At the front of an underwater gripper, a fixed bracket guides two jaws while a rod pulls them shut; 1,000 a year, always in sea water. Take the jaws' common pin, with the jaws shut, as datum: the gripper's body ends in a flat face 30 mm behind it, with M3 threads 10.5 mm either side of the 9.5 mm rod. The rod's seal lies in a 15.6 mm recess open to that face, and the bracket must keep it in. The rod's clevis, 10 mm wide, 21.6 mm high and ending 21 mm behind the pin, moves 13.5 mm forward with the pin, and the jaws' hubs beside it are 14 mm wide. Each jaw's root, 10 mm thick, slides on a 5 mm shoulder screw with a 16 mm shoulder and M4 thread, 1 mm behind the pin and 17 mm to its side, which it loads with 475 N backward and up to 570 N inward.

Both guide screws need support above and below the jaw, or they would tilt. I mill a U-shaped block from 6061 flat bar, 21.6 mm high, with a 10.4 mm gap for the jaw roots. That leaves ears of 5.6 mm: the upper is bored 5 mm for the shoulder, the lower tapped M4. Ear and gap together make the 16 mm shoulder.

The arms stand 24 mm apart, room for clevis and hubs. Near the base they are hollowed to 33 mm for the heads of the two M3 screws, which go in through the jaws' gap. The rod passes the base in a 9.8 mm hole, small enough to keep its seal in.

That hollow makes the weakest section, 22 mm behind the pin, where an arm is 5.7 mm wide. The inward 570 N acts 21 mm ahead of it, and the backward 475 N runs 2.1 mm off its middle: 13,000 N mm on 117 mm³ is 111 MPa. The alloy yields near 276 MPa; plain acetal would yield near 65. Hard anodising protects it from salt and from the jaws' rubbing.

The model, in build123d:

```python
"""Fork."""

from math import cos, radians, sin
from build123d import *

CLEAR = {2: 2.4, 2.5: 2.9, 3: 3.4, 4: 4.5, 5: 5.5}
GUIDE_PIN = (-1, 17)
PIN_D = 5
FORK_BACK, FORK_BASE, FORK_ROOT, FORK_GAP, FORK_T, FORK_SCREW = -30, -24, -15, 10.4, 21.6, 10.5
FORK_HALF = [(FORK_BACK, 18, 1), (-16, 25, 6), (4.5, 22, 4), (4.5, 12, 3), (-7, 12, 3), (-14, 16.5, 3.5), (FORK_BASE, 16.5, 3.2)]
ROD_D = 9.5


def polar(radius, angle):
    return radius * cos(radians(angle)), radius * sin(radians(angle))


def circle_of(radius, count, start=0):
    return [polar(radius, start + 360 * k / count) for k in range(count)]


def outline(points, plane=Plane.XY):
    """A face bounded by lines and arcs, with its corners rounded."""
    ring = [*points, points[0]]
    with BuildSketch(plane) as sketch:
        with BuildLine():
            for k, (a, b) in enumerate(zip(ring, ring[1:])):
                if len(b) == 2:
                    ThreePointArc(a[:2], b, ring[k + 2][:2])
                elif len(a) == 3:
                    Line(a[:2], b[:2])
        make_face()
        for x, y, radius in (p for p in points if len(p) == 3 and p[2]):
            fillet(sketch.vertices().sort_by_distance((x, y, 0))[0], radius)
    return sketch.sketch


def discs(spots, d, plane=Plane.XY):
    with BuildSketch(plane) as sketch:
        with Locations(*spots):
            Circle(d / 2)
    return sketch.sketch


with BuildPart() as fork:
    extrude(outline([*FORK_HALF, *((x, -y, r) for x, y, r in reversed(FORK_HALF))]), FORK_T / 2, both=True)
    with Locations((FORK_ROOT + 15, 0)):
        Box(30, 60, FORK_GAP, mode=Mode.SUBTRACT)
    pins = [GUIDE_PIN, (GUIDE_PIN[0], -GUIDE_PIN[1])]
    extrude(discs(pins, PIN_D), FORK_T, mode=Mode.SUBTRACT)
    extrude(discs(pins, 4), -FORK_T, mode=Mode.SUBTRACT)
    for spots, d in (([(0, 0)], ROD_D + 0.3), (circle_of(FORK_SCREW, 2), CLEAR[3])):
        extrude(discs(spots, d, Plane.YZ.offset(FORK_BACK)), FORK_BASE - FORK_BACK, mode=Mode.SUBTRACT)

result = fork.part
```
